Copper dust drifts toward a bearing at the pulley end of a fast spindle. Design the turning part that throws it off before it gets in.

Take the pulley's inner face as zero. The housing's face is at 2 mm, and the bearing's inner ring at 5, with an outside diameter of 13.8. The bore in the housing is 22 across, 22.8 at its mouth. A circlip between 4 and 5 leaves 14.7 free round the spindle, which is 9.97 there and 10.001 near the bearing.

The part also sets the distance between pulley and inner ring, and must not touch the outer ring or the housing. A second spindle with an equal part can come as near as 26.8 between axes. Speed is 4,500 rpm; there is no load beyond the pulley's light end pressure. The yearly number is 1,000, two to a machine.

A disc covers the bearing's bore, and a nose reaches through to the inner ring. Both are turned in one piece from free-cutting steel 11SMnPb30, nose first, and then zinc-plated.

The disc is 25 across. It overlaps the 22.8 mouth by 1.1 all round, and still passes the other spindle's disc with 1.8 to spare. At 1.2 thick it runs 0.8 from the housing: a narrow gap for dust, but no rubbing.

The nose is 13 across, so it presses on the inner ring alone and passes inside the circlip with about 0.8 of clearance. The whole part is 5 long, which fills the space between pulley and bearing.

The bore is 10.1, and slides over both spindle diameters. The pulley holds the part in place, so it needs no fastening of its own.

The model, in FreeCAD:

```python
"""Slinger. Keeps dust from the outer bearing; the pulley presses its nose on the inner ring."""

import FreeCAD as App
import Part
from FreeCAD import Vector

HEAD_X = 58
BOSS_END = 53
BEARING = (10, 22, 6)                               # 6900, sealed: bore, outside, width
LIP_W = 2
BEARING_AT = (3, BOSS_END - LIP_W - BEARING[2])
PULLEY_W = 30
PULLEY_X = 26
COLLAR_D = 13
SLINGER_D, SLINGER_T = 25, 1.2


def rims(part, radius):
    """The part's circular edges of that radius."""
    return [e for e in part.Edges
            if isinstance(e.Curve, Part.Circle) and abs(e.Curve.Radius - radius) < 0.001]


def ring(bore, outside, length, edge=0):
    piece = Part.makeCylinder(outside / 2, length)
    if edge:
        piece = piece.makeChamfer(edge, rims(piece, outside / 2))
    return piece.cut(Part.makeCylinder(bore / 2, length))


slinger = ring(BEARING[0] + 0.1, SLINGER_D, SLINGER_T, 0.3)
slinger = slinger.fuse(ring(BEARING[0] + 0.1, COLLAR_D, HEAD_X + BEARING_AT[0] - PULLEY_X - PULLEY_W))

result = slinger.removeSplitter()
Part.show(result)
```
